Behind a motor's frame turns a radial fan, 150 mm across, from 41 to 91 mm behind the frame's rear end face; it needs a guard that lets air in from the back, turns it forward along the frame, and keeps out a 12 mm test finger. The guard fits over ears on the rear bearing shield, 173.6 mm across, from 5 to 16 mm behind that face, with M5 threaded holes pointing outward at 10.5 mm, one on top and two 27 degrees below the horizontal; forward of the ears, the shield is 153 mm across. The mounting base lies 90 mm below the axis and 170 mm of length is free, in a workshop where people handle the motor by this end; 20,000 a year.

A cup drawn from 1 mm DC01 steel gives the guard in one piece, without a seam, and at this volume the draw tool pays. It is 176 mm across, which slips over the ears with 0.2 mm a side and stays 2 mm above the base.

The corner radius is 36 mm. It guides the air round from the fan, and it eases the draw: the blank comes to about 1.85 times the cup's diameter, close to what one stroke allows.

Air enters through 109 square holes of 8 mm, too small for the finger. They add up to 6,900 mm², more than the 6,100 mm² ring between fan and cowl, so the grille isn't the narrowest place. At the front the rim leaves about 10.5 mm to the shield, again less than the finger.

The holes are pierced after drawing, so they keep their shape. The rim and the outer edges of the grille are broken by 0.25 mm for the hands that grip them. Three 5.5 mm holes take the screws.

CAD program (build123d, mm):

```python
"""Cowl. The cut edges that a hand meets are broken: both of the rim, and the outer ones of the grille.
X runs to the rear along the motor's axis, with the frame's rear end face at x = 217; Z points up."""

import math
from build123d import *

EAR_X = 222
EAR_T = 11
COWL_X0, COWL_X1, COWL_R, COWL_T, COWL_CORNER = 220, 342, 88, 1, 36
COWL_SCREWS = (90, 207, 333)  # 3 degrees off even spacing, to leave a wall to the shield's screws
COWL_SCREW_X = EAR_X + EAR_T / 2
GRILLE, GRILLE_PITCH, GRILLE_R, EDGE_BREAK = 8, 10, 59, 0.25


def across(x):
    return Plane.YZ.offset(x)


def level(z):
    return Plane.XY.offset(z)


def radial(x, r, angle):
    """A place on a cylinder about X, with its z pointing outward."""
    return Rot(angle - 90, 0, 0) * Pos(x, 0, r)


def outline(points):
    """A polygon; a third number rounds that corner."""
    with BuildSketch() as s:
        with BuildLine():
            Polyline([p[:2] for p in points], close=True)
        make_face()
        for p in points:
            if len(p) > 2:
                fillet(s.vertices().sort_by_distance((*p[:2], 0))[0], p[2])
    return s.face()


def turned(points, axis=Axis.X):
    """A body of revolution from (x, r) points, or from (r, z) points about Z."""
    with BuildPart() as p:
        with BuildSketch(Plane.XY if axis == Axis.X else Plane.XZ):
            add(outline(points))
        revolve(axis=axis)
    return p.part


def cowl_body(inset, x0=COWL_X0):
    return turned([(x0, 0), (x0, COWL_R - inset), (COWL_X1 - inset, COWL_R - inset, COWL_CORNER - inset), (COWL_X1 - inset, 0)])


GRILLE_HOLES = [(i * GRILLE_PITCH, j * GRILLE_PITCH) for i in range(-6, 7) for j in range(-6, 7) if math.hypot(i, j) * GRILLE_PITCH < GRILLE_R]

with BuildPart() as p:
    add(cowl_body(0))
    with BuildSketch(across(COWL_X1 + 1)), Locations(GRILLE_HOLES):
        RectangleRounded(GRILLE, GRILLE, 1)
    extrude(amount=-7, mode=Mode.SUBTRACT)
    chamfer(p.edges(Select.NEW), EDGE_BREAK)
    add([cowl_body(COWL_T), *[radial(COWL_SCREW_X, COWL_R, a) * Solid.make_cylinder(2.75, 4, level(-3)) for a in COWL_SCREWS]], mode=Mode.SUBTRACT)
    chamfer(p.faces().sort_by(Axis.X)[0].edges(), EDGE_BREAK)

result = p.part
```
